A welding robot swivels on this base, and its cables enter here. Datum: swivel axis and floor; front +x; mm.
- Floor: eight M20 screws at (±315, ±265), (±265, ±315). Its stops meet the foot at (346, -130) and (0, 338).
- Reducer at z = 170: pilot 330, twelve M16 on 250, screwed from below. A 110 cable tube passes its middle, on four M6 on 128.
- Stop lever, 34 wide, 80 between centres: pivots at (-450, 0, 308) on a 20 mm M16 shoulder screw; stops 44° either side, 40 kN. Its spring's 6 mm pin: (-346, 0, 292).
- Connector plate, x = -485: M6 at y ±135, z 40, 160, 280.
- Weld box, y = 150: M6 at x -440, -370, z 45, 189; cables cross into it.
- Drum guards, radius 328: M6 at z = 54, ±20°, ±70°, ±120°.
- Cable clips, M6: (-235, 31, 92) from below, (-43, 241, 45) on top.
- Gauge pin 6 at (-322, 0, 297).
- Tilting 22 kN m; swivel 13.6 kN m.
- Slung at 1,500 kg; earthed.
- 1,000 a year.

Tilting governs, so the reducer stands on a broad cone that widens from 356 mm at the top to 450 mm at the foot. Its wall is 33 to 45 mm thick. As a plain ring it bears at most 22 million N mm / 3.0 million mm³ = 7 MPa. The cable tunnel's opening and the corner pads raise that to an estimated 50 MPa at the root, still to be tested.

Grey iron, sand cast with a core, forms the cone, tunnel and cable box in one piece. The cone's top is 30 mm thick under the reducer, and its underside is milled for the screw heads.

Only four round pads touch the floor. They lie under the anchor bolts, so tightening doesn't bend the foot, and little area needs milling.

Two 74 mm posts, cast on the cable box, stop the lever at 44°. Its pivot has a close-fitting socket above the thread, so the screw's shank takes the side load. Four M20 threads in the foot, outside the drum, take lifting eyes. Earth screws get faces free of paint.

The gauge pin's hole stands in an upright rib on the cable box. The rib keeps its section to the top, and leaves 6.9 mm of iron in front of the hole.

The part in CadQuery (millimetres):

```python
"""Base."""

import math
import cadquery as cq

AXES = {"X": ((0, 1, 0), (0, 0, 1), (1, 0, 0)), "Y": ((1, 0, 0), (0, 0, 1), (0, 1, 0)), "Z": ((1, 0, 0), (0, 1, 0), (0, 0, 1))}
PITCH = {6: 1, 8: 1.25, 16: 2, 20: 2.5}
CLEAR = {6: 6.6, 16: 17.5, 20: 22}
STOCK = 4
DRAFT = 2
DRILL_POINT = 118
LEAD_ANGLE = 30  # the slimmest that a chamfer mill cuts
ZERO_PIN = 6  # with an axis at zero, a gauge pin passes from one of its links into the other, and its encoder is set


def polar(radius, angle):
    return radius * math.cos(math.radians(angle)), radius * math.sin(math.radians(angle))


def spot(way, level, u=0, v=0):
    along, aside, out = [cq.Vector(*axis) for axis in AXES[way[1]]]
    return cq.Location(cq.Plane(along * u + aside * v + out * level, along, out if way[0] == "+" else out * -1))


def spots(way, level, *places):
    return [spot(way, level, *place) for place in places or [(0, 0)]]


def circle(d, count):
    return [polar(d / 2, 180 / count + 360 * k / count) for k in range(count)]


def grid(us, vs):
    return [(u, v) for u in us for v in vs]


def oblong(u0, u1, v0, v1, radius=0):
    return [(u0, v0, radius), (u1, v0, radius), (u1, v1, radius), (u0, v1, radius)]


def wedge(inner, outer, first, last, corner):
    return [(*polar(radius, angle), corner) for radius, angle in ((inner, first), (outer, first), (outer, last), (inner, last))]


def radial(radius, angles, levels):
    return [cq.Location((0, 0, 0), (0, 0, 1), angle) * spot("+X", radius, 0, z) for angle in angles for z in levels]


def seat(places, d, depth):
    """A round face or bore: its places, and the profile (radius, level) of what it takes away."""
    return places, [(0, 0), (d / 2, 0), (d / 2, -depth), (0, -depth)]


def lead(places, d, depth):
    """The cone at the mouth of a bore, over which an O-ring slides in"""
    flare = depth * math.tan(math.radians(LEAD_ANGLE))
    return places, [(0, 0), (d / 2 + flare, 0), (d / 2, -depth), (0, -depth)]


def tapped(places, m, depth, through=False):
    """A blind thread has its tap drill's hole three pitches deeper."""
    if through:
        return seat(places, m, depth)
    drill, bottom = (m - PITCH[m]) / 2, -depth - 3 * PITCH[m]
    return places, [(0, 0), (m / 2, 0), (m / 2, -depth), (drill, -depth), (drill, bottom), (0, bottom)]


def clear(places, m, depth):
    return seat(places, CLEAR[m], depth)


def reamed(places, d, depth):
    tip = d / 2 / math.tan(math.radians(DRILL_POINT / 2))
    return places, [(0, 0), (d / 2, 0), (d / 2, -depth), (0, -depth - tip)]


def tooling(way, level, depth, *places):
    """Holes through which a casting is screwed to its fixture"""
    return clear(spots(way, level, *places), 6, depth)


REDUCER_FACE, REDUCER_BOLTS = 330, circle(250, 12)
TUBE_SEAL = 110


def four_corners(corner):
    half = corner + [(-u, v, r) for u, v, r in corner[::-1]]
    return half + [(-u, -v, r) for u, v, r in half]


FOOT = four_corners([(332, 150, 80), (362, 255, 50), (372, 378, 12), (235, 332, 80)])
FOOT_CROWN = four_corners([(329, 155, 80), (344, 255, 50), (338, 342, 30), (230, 329, 80)])
FOOT_UNDER = 3
FOOT_EDGE = 24
FOOT_TOP = 45
ANCHOR_FACE = 42
DATUM_LUGS = [[(320, -182), (346, -156, 8), (346, -104, 8), (320, -78)], [(-30, 320), (-20, 338, 4), (20, 338, 4), (30, 320)]]  # the foot is pushed against stops on the floor plate with these
FOOT_PAD, FOOT_PADS = 120, grid((-280, 280), (-280, 280))
ANCHORS = [(a * u, b * v) for u, v in ((315, 265), (265, 315)) for a, b in grid((1, -1), (1, -1))]
S_FACE, BASE_CEILING, TUNNEL_CEILING = 170, 140, 100
EYE_BOLTS = spots("+Z", FOOT_TOP, *grid((-210, 210), (-305, 305)))  # the robot is slung from these threads, which lie outside the drum and the weld box
PEDESTAL = [(0, 30), (480, 30), (480, FOOT_TOP), (450, FOOT_TOP, 12), (356, S_FACE + 5), (0, S_FACE + 5)]
PEDESTAL_ROOM = [(0, FOOT_UNDER), (380, FOOT_UNDER), (318, BASE_CEILING - STOCK, 12), (100, BASE_CEILING - STOCK), (100, 180), (0, 180)]
FOOT_POCKETS = [wedge(245, 305, a - 16, a + 16, 10) for a in (-90, 0, 90)]
DRUM_RADIUS, CURB_TOP = 328, 68
CURB = [(580, 40), (2 * DRUM_RADIUS, 40), (2 * DRUM_RADIUS, CURB_TOP, 2), (644, CURB_TOP, 4)]
BOX_REAR, BOX_SIDE, BOX_CEILING, BOX_TOP = -485, 150, 275, 305
BOX, BOX_ROOM = oblong(BOX_REAR, -338, -BOX_SIDE, BOX_SIDE, 10), oblong(BOX_REAR + 14, -350, -138, 138, 10)
BOX_WINDOW, SIDE_WINDOW = oblong(-120, 120, 45, 265, 15), oblong(-440, -360, 95, 160, 15)  # the gun's cables cross to the weld box through the second
TUNNEL, TUNNEL_ROOM = oblong(-345, -150, -72, 72), oblong(-370, -130, -58, 58)
S_ZERO, ZERO_RIB = (-322, 0), [(-345, -54), (-300, 0, 40), (-345, 54)]
STOP_POST, STOP_POST_TOP, STOP_POSTS = 74, 350, grid([-436], (89, -89))
LEVER_PIVOT = (-450, 0)
LEVER_SEAT = BOX_TOP + 3
LEVER_END = 17
LEVER_SOCKET = 14.5
PIN_SUNK = 10
PIN_NECK = (4, 7, 9)
SPRING_ARM = 40
SPRING_SPAN = 64
SPRING_WELL, WELL_FLOOR = [(-427, -40, 6), (-336, -14, 6), (-336, 14, 6), (-427, 40, 6)], LEVER_SEAT - sum(PIN_NECK[1:])
BASE_PIN = spot("+Z", WELL_FLOOR, LEVER_PIVOT[0] + SPRING_ARM + SPRING_SPAN)
PLATE_SCREWS = grid((-135, 135), (40, 160, 280))
DRUM_SCREWS = radial(DRUM_RADIUS, (20, 70, 120, -20, -70, -120), [54])
WELD_BOX_SCREWS = spots("+Y", BOX_SIDE, *grid((-440, -370), (45, 189)))
CLIP_FACE, CLIP_PLACE = TUNNEL_CEILING - 8, (-235, 31)
BASE_CLIP = spot("-Z", CLIP_FACE, *CLIP_PLACE)
LOOP_CLIP = spot("+Z", FOOT_TOP, *polar(245, 100))
TUBE_SCREWS = circle(128, 4)
BASE_CUTS = [
    seat(spots("-Z", -STOCK, *FOOT_PADS), FOOT_PAD + 6, STOCK),
    seat(spots("-Z", BASE_CEILING - STOCK), 284, STOCK), clear(spots("-Z", BASE_CEILING, *REDUCER_BOLTS), 16, 36),
    tapped(spots("-Z", BASE_CEILING, *TUBE_SCREWS), 6, 14), tapped([BASE_CLIP], 6, 11), lead(spots("-Z", BASE_CEILING), TUBE_SEAL, 2),
    seat(spots("+Z", LEVER_SEAT + STOCK, LEVER_PIVOT), 50, STOCK), seat(spots("+Z", LEVER_SEAT, LEVER_PIVOT), 20, LEVER_SOCKET),
    tapped(spots("+Z", LEVER_SEAT - LEVER_SOCKET, LEVER_PIVOT), 16, 21, True), tapped(EYE_BOLTS, 20, FOOT_TOP - FOOT_UNDER, True),
    seat(spots("+Z", S_FACE + 5), REDUCER_FACE, 5), seat(spots("+Z", S_FACE), TUBE_SEAL, 31),
    seat(spots("+Z", FOOT_TOP, *ANCHORS), 40, FOOT_TOP - ANCHOR_FACE), clear(spots("+Z", ANCHOR_FACE, *ANCHORS), 20, ANCHOR_FACE),
    tapped(spots("-X", BOX_REAR, *PLATE_SCREWS), 6, 11)]
BASE_TOOLING = [tooling("+Z", FOOT_TOP, FOOT_TOP, *grid((-300, 300), (-205, 205)))]
EARTH_SCREW = spot("-Y", -BOX_SIDE, -440, 100)  # takes the cell's earth lead, on a face kept free of paint
BOX_EARTH = spot("-X", BOX_ROOM[1][0], 0, 200)  # takes the connector plate's earth strap, on a face kept free of paint
BASE_JIG = [tapped([EARTH_SCREW], 8, 12, True), tapped([LOOP_CLIP], 6, 11), tapped(DRUM_SCREWS, 6, 12), tapped([BOX_EARTH], 6, 14), tapped(WELD_BOX_SCREWS, 6, 12, True),
            reamed(spots("+Z", BOX_TOP - 8, S_ZERO), ZERO_PIN, 12), reamed([BASE_PIN], 6, PIN_SUNK)]


def outline(work, corners):
    """The closed outline through the corners (u, v) or (u, v, radius), drawn on the workplane."""
    points, last = [cq.Vector(*c[:2]) for c in corners], None
    for k, here in enumerate(points):
        radius = corners[k][2] if len(corners[k]) > 2 else 0
        back, on = (points[k - 1] - here).normalized(), (points[(k + 1) % len(points)] - here).normalized()
        half = back.getAngle(on) / 2
        reach = radius / math.tan(half)
        start, end = here + back * reach, here + on * reach
        if last is None:
            work = work.moveTo(start.x, start.y)
        elif (start - last).Length > 1e-6:
            work = work.lineTo(start.x, start.y)
        if radius:
            middle = here + (back + on).normalized() * (radius / math.sin(half) - radius)
            work = work.threePointArc((middle.x, middle.y), (end.x, end.y))
        last = end
    return work.close()


def inset(corners, by, least=2):
    """The outline moved inward."""
    points = [cq.Vector(*c[:2]) for c in corners]
    turn = math.copysign(1, sum(a.cross(b).z for a, b in zip(points, points[1:] + points[:1])))
    normals = [cq.Vector(0, 0, turn).cross(b - a).normalized() for a, b in zip(points, points[1:] + points[:1])]
    moved = [p + (normals[k - 1] + normals[k]) * (by / (1 + normals[k - 1].dot(normals[k]))) for k, p in enumerate(points)]
    radii = [c[2:] and c[2] and max(c[2] - by * math.copysign(1, turn * normals[k - 1].cross(normals[k]).z), least) for k, c in enumerate(corners)]
    return [(p.x, p.y, radius or 0) for p, radius in zip(moved, radii)]


def lofted(corners, start, far_corners, end):
    wires = [outline(cq.Workplane("XY", origin=(0, 0, z)), c).val() for c, z in ((corners, start), (far_corners, end))]
    return cq.Workplane(obj=cq.Solid.makeLoft(wires, True))


def slab(corners, start, end, draft=0, edge=0):
    """The outline drawn out along z; it narrows by the draft, and its far edge is rounded."""
    if draft:
        solid = lofted(corners, start, inset(corners, abs(end - start) * math.tan(math.radians(draft)), edge + 2), end)
    else:
        solid = outline(cq.Workplane("XY", origin=(0, 0, start)), corners).extrude(end - start)
    if edge:
        solid = solid.faces(">Z" if end > start else "<Z").edges().fillet(edge)
    return solid


def spun(profile, u=0, v=0):
    """A profile of (diameter, level) or (diameter, level, radius), revolved about the vertical through (u, v)."""
    return outline(cq.Workplane("XZ", origin=(u, v, 0)), [(c[0] / 2, *c[1:]) for c in profile]).revolve(360, (0, 0), (0, 1))


def boss(d, root, face):
    """The profile of a cast boss, with its draft."""
    return [(0, root), (d + 2 * abs(face - root) * math.tan(math.radians(DRAFT)), root), (d, face, 2), (0, face)]


def machine(part, cuts):
    tools = []
    for places, profile in cuts:
        cutter = cq.Workplane("XZ").polyline(profile).close().revolve(360, (0, 0), (0, 1)).val()
        tools += [cutter.moved(place) for place in places]
    return part.cut(cq.Workplane("XY").newObject(tools))


def base_room():
    return (
        spun(PEDESTAL_ROOM)
        .union(slab(TUNNEL_ROOM, FOOT_UNDER, TUNNEL_CEILING, DRAFT, 8))
        .union(slab(BOX_ROOM, FOOT_UNDER, BOX_CEILING, edge=8))
        .union(outline(cq.Workplane("YZ", origin=(BOX_REAR - 10, 0, 0)), BOX_WINDOW).extrude(30))
        .union(outline(cq.Workplane("XZ", origin=(0, BOX_SIDE + 10, 0)), SIDE_WINDOW).extrude(30))
        .cut(spun(boss(24, TUNNEL_CEILING + 1, CLIP_FACE), *CLIP_PLACE))
    )


def base_body():
    body = slab(FOOT, FOOT_EDGE, FOOT_UNDER, DRAFT).union(lofted(FOOT, FOOT_EDGE, FOOT_CROWN, FOOT_TOP))
    for lug, end in grid(DATUM_LUGS, (FOOT_UNDER, ANCHOR_FACE)):
        body = body.union(slab(lug, FOOT_EDGE, end, DRAFT))
    body = (
        body.union(spun(PEDESTAL))
        .union(spun(CURB))
        .union(slab(TUNNEL, FOOT_EDGE, TUNNEL_CEILING + 12, DRAFT, 14))
        .union(slab(BOX, FOOT_UNDER, BOX_TOP, edge=6))
        .union(slab(oblong(-345, -320, -BOX_SIDE + 12, BOX_SIDE - 12), FOOT_UNDER, FOOT_TOP - 1))
        .union(slab(ZERO_RIB, TUNNEL_CEILING + 6, BOX_TOP - 8))
    )
    for post in STOP_POSTS:
        body = body.union(spun([(0, BOX_CEILING), (STOP_POST, BOX_CEILING), (STOP_POST, STOP_POST_TOP, 8), (0, STOP_POST_TOP)], *post))
    body = body.union(spun(boss(2 * LEVER_END + 8, BOX_TOP - 8, LEVER_SEAT + STOCK), *LEVER_PIVOT))
    body = body.cut(slab(SPRING_WELL, BOX_TOP, WELL_FLOOR, DRAFT, 2))
    for pocket in FOOT_POCKETS:
        body = body.cut(slab(pocket, FOOT_UNDER, FOOT_EDGE, 2 * DRAFT, 6))
    for pad in FOOT_PADS:
        body = body.union(spun(boss(FOOT_PAD, FOOT_UNDER, -STOCK), *pad))
    return body


body = base_body()
room = base_room()
cuts = BASE_TOOLING + BASE_CUTS + BASE_JIG

result = machine(body.cut(room), cuts)
```
